Rear half of the snap drive's case in a 160 A fuse switch. Origin where the handle and drive axes cross; x right, y back, z up, in mm.
- A lid closes it at y 0, screwed at x ±12, z ±26.
- Half of two 26 mm journals about x: at x −17 to −14.3 and 15.5 to 17.9.
- Spring seats: 4.9 mm trunnions at z ±43, out to x ±10.5, each seat pushing outwards with 397 N.
- Stop the crank in OFF and ON: its faces (x 8 to 15.3, out to y 20) arrive at z 6 and −6. Rim radius 14; springs press with 4.4 Nm.
- Stop the coupling's two opposite lugs, 40° wide, radius 21, after 44°; the first starts 55° up from y.
- M4 rods at y 24.5, z ±37.5 pull the poles onto x 18; their nuts can't be reached later.
- Feet: M3 at x −10.5, z ±43.8, on y 30.
- Left wall, on x −17: accessory holes of 3.5 mm at y 11, z 35 and 2.5 mm at y 16.5, z 41, and 4.4 mm holes in line with the rods.
- Dry cabinet; 20,000 a year.

The case carries bearings, stops and spring loads, so I mould it in PA6-GF30 V0: one shot gives them all, with slides for the side holes. Walls are 2 to 3 mm.

Splitting the bores at y 0 lets hub, coupling and spring seats be laid in from the front. Two 5 mm spigots on diagonal screw bosses keep the half-bores in line with the lid's.

Each spring seat rests on two ribs, 2.3 mm thick at the joint, that run into the end wall and meet the lid's: 397 N / (2 × 2.3 × 4.9 mm) = 18 MPa.

The crank's stop is a block 12 mm high, 0.3 mm clear of the rim. In ON it takes 4.4 Nm / 17 mm = 260 N. It is cored from behind, which leaves walls of about 3 mm.

The coupling's lugs run in windows through the right wall, which the lid completes to 84.6°: 40° of lug, 44° of travel and 0.3° at each end.

Each tie nut lies with a flat on the floor, so it can't turn, and bears on 3 mm of plastic.

CAD program (CadQuery, mm):

```python
"""Mechanism base."""

from math import cos, radians, sin, tan
import cadquery as cq

DRAFT = 0.5
FLOOR_R = 0.8
ON = 90
FREE_PLAY = 46  # between crank and contacts: on opening the springs have a run of 12 before they strike
STROKE = ON - FREE_PLAY
CASE_LEFT, CASE_RIGHT, CASE_TOP, CASE_WALL, CASE_SIDE = -17, 18, 49, 2.5, 2.3
BACK = 30
WALL = 2
BACK_PAD = 35.5
HUB_R = 13
HUB_BORE = HUB_R + 0.15
TIES = [(24.5, z) for z in (37.5, -37.5)]
TIE_HOLE = 4.4
NUT_SEAT = 15
ACCESSORY_HOLES = [(11, 35, 3.5), (16.5, 41, 2.5)]  # y, z, diameter
LEFT_HOLES_END, RIGHT_HOLES_END = CASE_LEFT + CASE_WALL + 0.4, 7
CASE_SCREWS = [(x, z) for x in (-12, 12) for z in (26, -26)]
CASE_PEGS, CASE_PEG_D, CASE_PEG_H = CASE_SCREWS[::3], 5, 1.5  # spigots that set the lid on the base
PILOT = 2.3
PILOT_DEEP = 10
FOOT_W = 13
FOOT_HOLE_Z = 43.8
CRANK_BACK = 15.3
CRANK_RIM = 14
ANCHOR = 43
TRUNNION = 5
STOP_HALF = 6
STOP_LEFT = 8
LUG_R, LUG_OFF, LUG_WIDE = 21, 55, 40
FOOT_X = CASE_LEFT + FOOT_W / 2


def block(y0, y1, x0, x1, z0, z1, r=0, draft=DRAFT):
    """A rectangle extruded from y0 to y1; it narrows on the way by the draft."""
    sketch = cq.Sketch().rect(abs(x1 - x0), abs(z1 - z0))
    if r:
        sketch = sketch.vertices().fillet(r).reset()
    return (
        cq.Workplane("XZ", origin=((x0 + x1) / 2, y0, (z0 + z1) / 2))
        .placeSketch(sketch)
        .extrude(y0 - y1, taper=draft)
    )


def pins(y0, y1, d, places, draft=DRAFT):
    """Round pins at the x, z places, from y0 to y1; they narrow on the way by the draft."""
    return (
        cq.Workplane("XZ", origin=(0, y0, 0))
        .pushPoints(places)
        .circle(d / 2)
        .extrude(y0 - y1, taper=draft)
    )


def cross_pins(x0, x1, d, places):
    """Straight round pins at the y, z places, from x0 to x1."""
    return cq.Workplane("YZ", origin=(x0, 0, 0)).pushPoints(places).circle(d / 2).extrude(x1 - x0)


def polar(r, angle):
    return r * cos(radians(angle)), r * sin(radians(angle))


def sector(r, start, end):
    return (
        cq.Workplane("YZ", origin=(CRANK_BACK, 0, 0))
        .lineTo(*polar(r, start))
        .threePointArc(polar(r, (start + end) / 2), polar(r, end))
        .close()
        .extrude(CASE_RIGHT - CRANK_BACK)
    )


# walls, ribs for the spring seats and traps for the tie nuts
top, floor = CASE_TOP - BACK * tan(radians(DRAFT)), BACK - WALL
part = (
    cq.Workplane("YZ", origin=(CASE_LEFT, 0, 0))
    .polyline([(0, -CASE_TOP), (BACK, -top), (BACK, top), (0, CASE_TOP)])
    .close()
    .extrude(CASE_RIGHT - CASE_LEFT)
)
room = block(0, floor, CASE_LEFT + CASE_SIDE, CASE_RIGHT - CASE_SIDE, WALL - CASE_TOP, CASE_TOP - WALL, r=1.2)
part = part.cut(room.faces(">Y").edges().fillet(FLOOR_R))
for x in (-1, 1):
    for z in (-1, 1):
        part = part.union(block(floor, 0, x * 7.4, x * 10.2, z * (ANCHOR - 5), z * (CASE_TOP - 1)))
for _, z in TIES:
    part = part.union(block(floor, floor - 7, 9, CASE_RIGHT - 1, z - 6, z + 6))
    part = part.cut(block(floor - 7, floor, NUT_SEAT - 3.4, NUT_SEAT + 0.05, z - 4.2, z + 4.2))

# side holes
for y, z, d in ACCESSORY_HOLES:
    part = part.cut(cross_pins(CASE_LEFT, LEFT_HOLES_END, d, [(y, z)]))
part = part.cut(cross_pins(CASE_LEFT, LEFT_HOLES_END, TIE_HOLE, TIES))
part = part.cut(cross_pins(CASE_RIGHT, RIGHT_HOLES_END, TIE_HOLE, TIES))
part = part.cut(cross_pins(CASE_LEFT, CASE_RIGHT, 2 * HUB_BORE, [(0, 0)]))
for start in (LUG_OFF, LUG_OFF + 180):  # windows that stop the coupling's lugs
    part = part.cut(sector(LUG_R + 0.3, start - 0.3, start + LUG_WIDE + STROKE + 0.3))
part = part.cut(cross_pins(-11, 11, TRUNNION + 0.2, [(0, ANCHOR), (0, -ANCHOR)]))

part = part.union(block(BACK, BACK + 1, CASE_LEFT, CASE_RIGHT, -BACK_PAD, BACK_PAD, draft=0))
for x, z in CASE_SCREWS:  # screw bosses
    part = part.union(block(floor, 0, x * 0.7, x * 1.4, z - 3.3, z + 3.3, r=1))
part = part.union(pins(0, -CASE_PEG_H, CASE_PEG_D, CASE_PEGS, draft=0))
part = part.cut(pins(-CASE_PEG_H, PILOT_DEEP, PILOT + 0.1, CASE_SCREWS))
part = part.cut(pins(BACK + 1, PILOT_DEEP, 3.8, CASE_SCREWS))

# stop for the crank
part = part.union(
    block(floor, CRANK_RIM + 0.3, STOP_LEFT - 0.3, CASE_RIGHT - 1, -STOP_HALF - 0.08, STOP_HALF + 0.08)
)
part = part.cut(block(BACK + 1, CRANK_RIM + 3.3, STOP_LEFT + 2.5, CASE_RIGHT - 3, 3 - STOP_HALF, STOP_HALF - 3))

# bosses for the feet's inserts
for z in (-1, 1):
    part = part.union(
        block(floor, floor - 7, CASE_LEFT + 0.5, FOOT_X + 4, z * (FOOT_HOLE_Z - 4), z * (CASE_TOP - 0.8), r=1)
    )
part = part.cut(pins(BACK, BACK - 7.5, 4, [(FOOT_X, FOOT_HOLE_Z), (FOOT_X, -FOOT_HOLE_Z)], draft=0))

result = part
```
